Under a chocolate fountain's bowl, one housing must hold a motor and two gear stages in line, and keep leaked chocolate out of the motor.

Zero: the motor's mounting face, on its vertical axis. The motor (285 g, about 90 °C) hangs below. It has a bearing spigot 13 mm across and 1.5 mm high, and M3 threads at x = ±17. Its coil, from y = 10 to 34, comes up to -6 mm. A steel frame lies 21 mm up, with M4 nuts at (0, -30) and (±29.5, 32).

A fixed pin, 4 mm across, stands at (0, 26.05) from -3 to 23 mm; the frame holds its top. The wheel on it is 43.5 mm across, from 4.5 to 9.5 mm, and its hub needs a seat at 3 mm. A like-sized wheel turns on the motor's axis from 11 to 17 mm. Gear forces on the pin reach about 13 N.

Chocolate may drip in from above; it should leave at (12, 42.5), clear of the motor. Make 50,000 a year.

Gear centres must stay true beside a hot motor, so I mould the case in PA6 with 30% glass. It is a tub with rounded ends, 25 mm in radius at the top, with 2 mm walls and floor. That leaves about 1 mm round both wheels.

A 13.2 mm hole centres the motor's spigot. The pin is pressed 6 mm deep into a boss that stands out on both sides of the floor; its upper face, at 3 mm, carries the wheel's hub. With the pin's top held in the frame, the 13 N is shared between both ends.

Collars rise 1.5 mm above the floor round the spigot and both motor screws, so a puddle cannot reach them. It leaves through a 3 mm spout that reaches 3 mm below the floor. Three ears, 2 mm thick, take the frame's screws.

The inside corner between wall and floor is sharp. With the motor hanging there, a drop test must show whether it needs a radius.

CAD program (FreeCAD, mm):

```python
"""Gear case."""

from math import atan2, degrees, hypot, radians, tan

import FreeCAD as App
import Part
from FreeCAD import Vector

WALL = 2
DRAFT = 1
CLEAR_3 = 3.4
CLEAR_4 = 4.5
Z_BRACKET = 99
MODULE = 0.8
SMALL = 12
LARGE = 53
SWELL = 0.05
CENTRES = MODULE * (SMALL + LARGE) / 2 + SWELL
Z_CASE = 78
PIN_D = 4
PIN_L = 26
Z_PIN = 75
Z_PIN_BOSS = 81
MOTOR_HOLES = 17
CASE_R, EAR_T, EARS = 25, 2, [(0, -30), (-29.5, 32), (29.5, 32)]
DAM_H, DRAIN_AT, DRAIN_D = 1.5, (12, 42.5), 3
MOTOR_BOSSES = [(side * MOTOR_HOLES, 0) for side in (-1, 1)]

Z_AXIS = Vector(0, 0, 1)


def pegs(points, d, height, draft=DRAFT):
    """Drafted bosses or core pins from z = 0 to height, d across at their tips."""
    base_r = d / 2 + abs(height) * tan(radians(draft))
    direction = Vector(0, 0, 1 if height > 0 else -1)
    return [Part.makeCone(base_r, d / 2, abs(height), Vector(x, y, 0), direction) for x, y in points]


def slot(length, radius, depth):
    """Drafted slot along y from the origin, radius at z = height and narrower at depth below it."""
    low_r = radius - depth * tan(radians(DRAFT))
    low_z = height - depth
    profile = Part.makePolygon([
        Vector(-low_r, 0, low_z),
        Vector(low_r, 0, low_z),
        Vector(radius, 0, height),
        Vector(-radius, 0, height),
        Vector(-low_r, 0, low_z),
    ])
    middle = Part.Face(profile).extrude(Vector(0, length, 0))
    end = Part.makeCone(low_r, radius, depth, Vector(0, 0, low_z), Z_AXIS, 180)
    ends = [end.translated(Vector(0, length, 0)), end.rotated(Vector(0, 0, 0), Z_AXIS, 180)]
    return middle.multiFuse(ends).removeSplitter()


def holes(points, d):
    """Drills for through holes, down from z = height."""
    return [Part.makeCylinder(d / 2, 2 * height, Vector(x, y, height), Vector(0, 0, -1)) for x, y in points]


height = Z_BRACKET - Z_CASE
case = slot(CENTRES, CASE_R, height)
for x, y in EARS:
    root = CENTRES if y > 0 else 0
    ear = slot(hypot(x, y - root), 5, EAR_T)
    ear = ear.rotated(Vector(0, 0, 0), Z_AXIS, degrees(atan2(y - root, x)) - 90)
    case = case.fuse(ear.translated(Vector(0, root, 0)))
case = case.cut(slot(CENTRES, CASE_R - WALL, height - WALL)).removeSplitter()

pin_at = [(0, CENTRES)]
for boss in pegs(pin_at, 8, Z_PIN_BOSS - Z_CASE) + pegs(pin_at, 8, Z_PIN - 1.5 - Z_CASE):
    case = case.fuse(boss).removeSplitter()
case = case.cut(Part.makeCylinder(PIN_D / 2, PIN_L, Vector(0, CENTRES, Z_PIN - Z_CASE)))

# Collars keep leaked chocolate from the motor, and a spout lets it out behind the coil
case = case.multiFuse(
    pegs([(0, 0)], 15.8, WALL + DAM_H)
    + pegs(MOTOR_BOSSES, 7.4, WALL + DAM_H)
    + pegs([DRAIN_AT], DRAIN_D + 2.6, -3)
).removeSplitter()
drills = holes([(0, 0)], 2 * 6.6)  # centres the motor's bearing
drills += holes(MOTOR_BOSSES, CLEAR_3)
drills += holes([DRAIN_AT], DRAIN_D)
drills += holes(EARS, CLEAR_4)
for drill in drills:
    case = case.cut(drill)

result = case.removeSplitter()
Part.show(result)
```
